Each front wheel of a powered wheelchair is driven by a gearmotor on a sprung arm that pivots behind the wheel. This part is the arm's main member. It joins pivot, gearmotor and shock absorber.

Positions are from the wheel's axle, rearward and upward, in mm:

- Pivot hub, steel, 40 diameter: 340, −46.
- Gearmotor face, four M8 screws: −50 and 35, each at −10 and 54.
- Shock absorber, 10 mm pin in a fork with an 8.4 mm slot and 13 mm radius: 40, 105. The shock lies level and reaches rearward.
- A 30 mm square stiffening tube will be joined to the outer face from 62 to 312, centred at −38. It takes the twist, as the wheel runs 118 mm further out.

Static wheel load is up to 1.7 kN, with kerb shocks of three times that. The arm swings 3° each way. Road dirt and salt. Two per chair, 2,000 a year.

All the interfaces lie in one plane, so the part is a flat plate, and the separate tube deals with twist. It is laser-cut from S355. The shock's fork sets the thickness at 8 mm.

The shock acts 151 mm above the pivot, so it carries 1.7 kN × 340 / 151 = 3.8 kN. On the 10 mm pin that is 48 MPa.

The outline wraps the holes with arcs: radius 30 mm at the pivot, 12 mm at the shock's eye, and a broad pad behind the gearmotor. A 27 mm concave radius leads from the long limb up to the eye, so the corner has no notch.

About 100 mm behind the axle the limb is 65 mm deep. Bending there is at most 1,700 × 240 / (8 × 65² / 6) = 72 MPa, before the tube helps. A threefold kerb shock gives 217 MPa, which S355 bears.

The hub hole is 40.2 mm, to locate the hub for welding. The motor holes are 9 mm, and the eye is reamed.

The model, in FreeCAD:

```python
"""Swing arm. x runs rearward and y upward from the floor under the wheel's axle; the axle is at (0, 178)."""

import math
import FreeCAD as App
import Part
from FreeCAD import Vector

PLATE = 8  # thickness
WELD_PLAY = 0.2
PIN = 10
EYE = 13
CLEAR = {3: 3.4, 4: 4.5, 5: 5.5, 6: 6.6, 8: 9, 10: 11}
SWING_PIVOT = (340, 132)
SWING_EYE = (40, 283)
SWING_HUB_D = 40
GEARBOX_SCREWS = [(-50, 168), (-50, 232), (35, 168), (35, 232)]


def spun(point, angle):
    c, s = math.cos(math.radians(angle)), math.sin(math.radians(angle))
    return point[0] * c - point[1] * s, point[0] * s + point[1] * c


def plus(a, b):
    return a[0] + b[0], a[1] + b[1]


def heading(a, b):
    return math.degrees(math.atan2(b[1] - a[1], b[0] - a[0]))


def belt(circles):
    """The face inside a belt laid anticlockwise round circles (x, y, r); it passes inside of those with a negative r."""
    turns = [heading(a, b) - 90 + math.degrees(math.asin((a[2] - b[2]) / math.dist(a[:2], b[:2]))) for a, b in zip(circles, circles[1:] + circles[:1])]
    on = lambda circle, angle: Vector(*plus(circle, spun((circle[2], 0), angle)), 0)
    edges = []
    for k, circle in enumerate(circles):
        start, end, way = turns[k - 1], turns[k], math.copysign(1, circle[2])
        middle = start + way * (way * (end - start) % 360) / 2
        edges.append(Part.Arc(on(circle, start), on(circle, middle), on(circle, end)).toShape())
        edges.append(Part.LineSegment(on(circle, end), on(circles[(k + 1) % len(circles)], end)).toShape())
    return Part.Face(Part.Wire(edges))


def holes(d, spots):
    return [Part.makeCylinder(d / 2, PLATE + 2, Vector(x, y, -1)) for x, y in spots]


def make_swing_arm():
    arm = belt([(-55, 160, 15), (0, 150, 25), (*SWING_PIVOT, 30), (85, 212, -27), (*SWING_EYE, EYE - 1), (-55, 235, 15)]).extrude(Vector(0, 0, PLATE))
    return arm.cut(
        holes(SWING_HUB_D + WELD_PLAY, [SWING_PIVOT])
        + holes(CLEAR[8], GEARBOX_SCREWS)
        + holes(PIN, [SWING_EYE])
    )


result = make_swing_arm()
Part.show(result)
```
